This link joins shoulder and elbow of a six-axis arm, whose axes are 730 mm apart. Take the shoulder axis as origin, X toward the elbow and Z outward. Both reducers' outputs face it at Z 95. The shoulder's is 160 mm across, with six M12 on a radius of 63, at 15 degrees to either side of 0, 120 and 240, and three on 42 between them. The elbow's is 128 mm across, with six M12 on a radius of 45, at 90 and 270 degrees and 35 to either side. Fixed stops reach Z 118 round the shoulder, 96 to 122 mm from its axis, and Z 116 round the elbow, 98 to 114 mm from its axis. The link must meet both. A 34 mm cable conduit has to pass along it from one joint to the other. A tool's hoses run along its outer face, in a clamp with two M5 screws beside each joint and a clip with one between them; until then, sealed screws close these threads. With each joint at its zero, the neighbours' zero marks stand at 101 degrees round the shoulder and 135 round the elbow. The shoulder drives with peaks of 2.7 kN m. It works in rain; 40 a year.

Stiffness counts more than mass this close to the shoulder, so the link is ductile iron. It is sand-cast round one core as a closed box with 7 mm walls. Halfway along it is about 129 mm high and 70 deep; 2.7 kN m bends that section with some 32 MPa, reckoned as a rectangle.

The body starts at Z 121, clear of both stops. Only two round hubs reach down to the reducers, about 93 and 75 mm in radius, so the shoulder's stays inside its stop. A 3 mm deep recess centres each output. A flat on each hub takes an M12 screw for a buffer, which meets the stops.

From outside, a dish over each hub gives the driver a way to the M12 screws and leaves a floor 32 mm thick. The conduit enters one dish, passes a 44 mm duct into the hollow, and leaves by the other. A shallow flute runs along the outer face.

An 8 mm hole drains the hollow. Rain runs in through the ducts, and while the arm is parked, leaning 30 degrees back, some 55 ml would stay in the corner beside the shoulder's duct. So the hole goes through the wall on the +Y side there, at X 102 and Z 156, and leaves less than 1 ml. At that place 2.7 kN m bends the box with some 20 MPa, and the hole's edge with about three times that, which ductile iron bears.

The part in FreeCAD (millimetres):

```python
"""Upper arm."""

import math
import FreeCAD as App
import Part
from FreeCAD import Vector

PITCH = {5: 0.8, 12: 1.75}  # ISO 261
CLEARANCE = {12: 13.5}  # ISO 273, medium
COUNTERBORE = {12: 20}
DRAFT = 1.5  # of the castings
UPPER_L = 730

# the reducers' outputs: diameter, bolts (radius, angle from the upper arm's line)
CYCLOID_2 = (160, [(r, a + b) for a in (0, 120, 240) for r, b in ((63, -15), (63, 15), (42, 0))])
CYCLOID_3 = (128, [(45, a + b) for a in (90, 270) for b in (-35, 0, 35)])
OUTPUT_Z = 95
HUB_Z = 92
ZERO_PAD_ANGLE = 191
BUFFER_SCREW, BUFFER_THREAD = 12, 26
BUFFER_D = 23
MARK_D, MARK_DEPTH = 3, 2  # a dot on each side of a joint; the two meet at its zero
DISH_Z, DISH_2, DISH_3, HUB_2, HUB_3, UPPER_MID, UPPER_WALL, DUCT_D, BUFFER_Z = 127, 84, 64, 94, 76, 156, 7, 44, 107
UPPER_ROWS = [(x, y0, y1, 121, 191, 5, UPPER_MID) for x, y0, y1 in [(-101, -101, 101), (40, -96, 100), (90, -82, 97), (170, -62, 92), (320, -48, 84), (480, -45, 78), (600, -51, 77), (690, -70, 80), (811, -81, 81)]]
FLUTE_XS, FLUTE_Y, FLUTE_R, FLUTE_DEPTH = (220, 550), 20, 100, 3  # along the upper arm's outer face
PX = Vector(1, 0, 0)
NX = Vector(-1, 0, 0)
PY = Vector(0, 1, 0)
PZ = Vector(0, 0, 1)


def polar(r, angle, at=(0, 0)):
    return at[0] + r * math.cos(math.radians(angle)), at[1] + r * math.sin(math.radians(angle))


def on_z(z, points):
    return [Vector(a, b, z) for a, b in points]


def drill(mouths, out, d, depth):
    """Cutters for holes of one size: their mouths, the way out of them, diameter and depth."""
    return [Part.makeCylinder(d / 2, depth, mouth, out * -1) for mouth in mouths]


def rim_mark(r, angle, z, at=(0, 0)):
    """A zero mark; the drill starts 1 above the face."""
    out = Vector(*polar(1, angle), 0)
    return drill([Vector(*polar(r, angle, at), z) + out], out, MARK_D, MARK_DEPTH + 1)


def spline(points, start, end):
    """A cubic spline through points at parameters 0, 1, 2..., with the given derivatives at its ends."""
    second, last_but_one = points[0] + start * (1 / 3), points[-1] - end * (1 / 3)
    inner = [p * 6 for p in points[1:-1]]
    inner[0] = inner[0] - second * 1.5
    inner[-1] = inner[-1] - last_but_one * 1.5
    diagonal = [3.5] + [4.0] * (len(inner) - 2) + [3.5]
    for i in range(1, len(inner)):
        inner[i] = inner[i] - inner[i - 1] * (1 / diagonal[i - 1])
        diagonal[i] -= 1 / diagonal[i - 1]
    inner[-1] = inner[-1] * (1 / diagonal[-1])
    for i in range(len(inner) - 2, -1, -1):
        inner[i] = (inner[i] - inner[i + 1]) * (1 / diagonal[i])
    poles = [points[0], second, *inner, last_but_one, points[-1]]
    curve = Part.BSplineCurve()
    curve.buildFromPolesMultsKnots(poles, [4] + [1] * len(inner) + [4], [float(k) for k in range(len(points))], False, 3)
    return curve.toShape()


def section(x, y0, y1, z0, z1, n, mid, slope):
    """The outline across X at x: y0 to y1 wide at height mid, z0 to z1 high. n: 2 an ellipse, 6 nearly square. Both halves lean in from mid by slope."""
    y, half, edges = (y0 + y1) / 2, (y1 - y0) / 2, []
    for high in (z1 - mid, z0 - mid):
        lean = min(slope * abs(high), 0.6 * half)
        turns = [k * math.pi / 400 for k in range(401)]
        rise = [abs(math.sin(t)) ** (2 / n) if 0 < k < 400 else 0 for k, t in enumerate(turns)]
        fine = [Vector(x, y + (half - lean * r) * math.copysign(abs(math.cos(t)) ** (2 / n), math.cos(t)), mid + high * r) for t, r in zip(turns, rise)]
        run = [0]
        for a, b in zip(fine, fine[1:]):
            run.append(run[-1] + (b - a).Length)
        points, i = [fine[0]], 0
        for k in range(1, 12):
            s = run[-1] * k / 12
            while run[i + 1] <= s:
                i += 1
            points.append(fine[i] + (fine[i + 1] - fine[i]) * ((s - run[i]) / (run[i + 1] - run[i])))
        points.append(fine[-1])
        ways = [Vector(0, -lean, way * high) for way in (1, -1)]
        edges.append(spline(points, *[way * (run[-1] / 12 / way.Length) for way in ways]))
    return Part.Wire(edges)


def barrel_end(row, depth):
    """Rows that close an end as a barrel about z."""
    x, y0, y1, z0, z1, n, mid = row
    y, rows = (y0 + y1) / 2, []
    for f in (0.12, 0.2, 0.3, 0.4, 0.5, 0.6, 0.7, 0.8, 0.87, 0.93, 0.97, 0.99, 1):
        fz = 1 - (1 - f) ** 4 * 1.3
        rows.append((x + depth * (1 - math.sqrt(1 - f * f)), y + (y0 - y) * f, y + (y1 - y) * f, mid + (z0 - mid) * fz, mid + (z1 - mid) * fz, n, mid))
    return rows


def even(rows):
    """Rows at even steps, on curves that pass through the given ones and never overshoot them."""
    steps = [math.hypot(b[0] - a[0], max(abs(v - u) for u, v in zip(a[1:5], b[1:5]))) for a, b in zip(rows, rows[1:])]
    rates = [[(v - u) / h for u, v in zip(a, b)] for a, b, h in zip(rows, rows[1:], steps)]
    slopes = [rates[0], *([2 * p * q / (p + q) if p * q > 0 else 0 for p, q in zip(a, b)] for a, b in zip(rates, rates[1:])), rates[-1]]
    out, count = [], min(max(round(sum(steps) / 20), 10), 40)
    for i in range(count):
        s, k = i * sum(steps) / (count - 1), 0
        while k < len(steps) - 1 and s > steps[k]:
            s, k = s - steps[k], k + 1
        t, h = s / steps[k], steps[k]
        out.append([(1 + 2 * t) * (1 - t) ** 2 * a + t * (1 - t) ** 2 * h * p + t * t * (3 - 2 * t) * b + t * t * (t - 1) * h * q for a, b, p, q in zip(rows[k], rows[k + 1], slopes[k], slopes[k + 1])])
    return out


def sculpted(rows, wall=0, barrels=None):
    """A smooth solid along X through rows (x, y0, y1, z0, z1, n, mid); with wall, the room inside it."""
    beside = lambda rows, k: (rows[max(k - 1, 0)], rows[min(k + 1, len(rows) - 1)])
    if wall:
        slope = lambda a, b, i: (b[i] - a[i]) / (b[0] - a[0])
        rows = [(r[0], *(r[i] + wall * math.hypot(1, slope(*beside(rows, k), i)) * (1 if i % 2 else -1) for i in range(1, 5)), *r[5:]) for k, r in enumerate(rows)]
    if barrels:
        rows = barrel_end(rows[0], barrels[0]) + rows[1:-1] + barrel_end(rows[-1], -barrels[1])[::-1]
    rows = even(rows)
    steep = [min(math.hypot(1, max(abs(b[1] - a[1]), abs(b[2] - a[2])) / (b[0] - a[0])), 4) for a, b in (beside(rows, k) for k in range(len(rows)))]
    sections = [section(*r, math.tan(math.radians(DRAFT)) * s) for r, s in zip(rows, steep)]
    return Part.makeLoft(sections, True, False, False, 8)


def seat_bore(d, mouth, depth):
    """A bore with a lead-in of 0.5."""
    return [Part.makeCylinder(d / 2, depth, mouth), Part.makeCone(d / 2 + 0.5, d / 2, 0.5, mouth)]


J3_AT = (UPPER_L, 0)
UPPER_HUBS = [((0, 0), HUB_2, DISH_2, CYCLOID_2), (J3_AT, HUB_3, DISH_3, CYCLOID_3)]
UPPER_FLATS = [at[0] - hub + 4 for at, hub, dish, c in UPPER_HUBS]
DUCT_Y, J3_MARK_ANGLE = (6, 4), 135
CLAMP_XS, CLAMP_YS, CLAMP_SEAT, CLIP_AT = (105, 643), (-28, 48), 189.5, (595, -12)


def flute(wall=0):
    """A shallow trough with round ends."""
    (x0, x1), r, z = FLUTE_XS, FLUTE_R + wall, UPPER_ROWS[0][4] + FLUTE_R - FLUTE_DEPTH
    k = r * math.sqrt(0.5)
    a, b = Vector(x0 - r, FLUTE_Y, z), Vector(x0, FLUTE_Y, z + r)
    c, d = Vector(x1, FLUTE_Y, z + r), Vector(x1 + r, FLUTE_Y, z)
    half = Part.Wire([
        Part.Arc(a, Vector(x0 - k, FLUTE_Y, z + k), b).toShape(),
        Part.LineSegment(b, c).toShape(),
        Part.Arc(c, Vector(x1 + k, FLUTE_Y, z + k), d).toShape(),
        Part.LineSegment(d, a).toShape(),
    ])
    return Part.Face(half).revolve(Vector(0, FLUTE_Y, z), PX, 360)


def upper_arm_skin():
    skin = sculpted(UPPER_ROWS, barrels=(UPPER_ROWS[0][2], UPPER_ROWS[-1][2])).cut(flute())
    height = UPPER_MID - HUB_Z
    for at, hub, dish, cycloid in UPPER_HUBS:
        foot = hub - height * math.tan(math.radians(DRAFT))
        skin = skin.fuse(Part.makeCone(foot, hub, height, Vector(*at, HUB_Z)))
    return skin


def upper_arm_room():
    """The two dishes, the hollow between them and the ducts of the conduit."""
    first, last = UPPER_ROWS[2], UPPER_ROWS[-3]
    hollow = sculpted([(DISH_2 + 12, *first[1:]), *UPPER_ROWS[3:-2], (UPPER_L - DISH_3 - 12, last[1] - 6, *last[2:])], UPPER_WALL)
    room = [hollow.cut(flute(UPPER_WALL))]
    for (at, hub, dish, cycloid), y, way in zip(UPPER_HUBS, DUCT_Y, (PX, NX)):
        cone = Part.makeCone(dish - 2, dish + 1, 100, Vector(*at, DISH_Z))
        room.append(cone.makeFillet(5, [e for e in cone.Edges if e.BoundBox.ZMax < DISH_Z + 1]))
        room.append(Part.makeCylinder(DUCT_D / 2, 40, Vector(at[0] + way.x * (dish - 15), y, UPPER_MID), way))
    return room


def make_upper_arm():
    arm = upper_arm_skin()
    for space in upper_arm_room():
        arm = arm.cut(space)

    tools = []
    for (at, hub, dish, (out_d, bolts)), flat in zip(UPPER_HUBS, UPPER_FLATS):
        tools += seat_bore(out_d, Vector(*at, HUB_Z), OUTPUT_Z - HUB_Z)
        tools.append(Part.makeBox(8, 80, BUFFER_Z + BUFFER_D / 2 + 1 - HUB_Z, Vector(flat - 8, -40, HUB_Z)))  # seat of the buffer

        mouths = on_z(DISH_Z + 1, [polar(r, angle, at) for r, angle in bolts])
        tools += drill(mouths, PZ, CLEARANCE[12], DISH_Z + 1 - OUTPUT_Z)
        tools += drill(mouths, PZ, COUNTERBORE[12], 3)

        buffer = [Vector(flat, 0, BUFFER_Z)]
        pitch = PITCH[BUFFER_SCREW]
        tools += drill(buffer, NX, BUFFER_SCREW, BUFFER_THREAD)
        tools += drill(buffer, NX, BUFFER_SCREW - pitch, BUFFER_THREAD + 2 * pitch)

    # flats in the cast skin, down to the mouths of the clamps' holes
    clamps = [*((x, y) for x in CLAMP_XS for y in CLAMP_YS), CLIP_AT]
    tools += drill(on_z(CLAMP_SEAT + 4, clamps), PZ, 11, 4)
    tools += drill(on_z(CLAMP_SEAT, clamps), PZ, 5, UPPER_WALL)

    tools += drill([Vector(102, 100, UPPER_MID)], PY, 8, 15)  # at the hollow's lowest corner while the arm is parked; the drill starts outside the skin
    tools += rim_mark(HUB_2 - 1.5, ZERO_PAD_ANGLE - 90, HUB_Z + 8)
    tools += rim_mark(HUB_3 - 1.5, J3_MARK_ANGLE, HUB_Z + 8, J3_AT)
    for tool in tools:
        arm = arm.cut(tool)
    return arm


result = make_upper_arm()
Part.show(result)
```
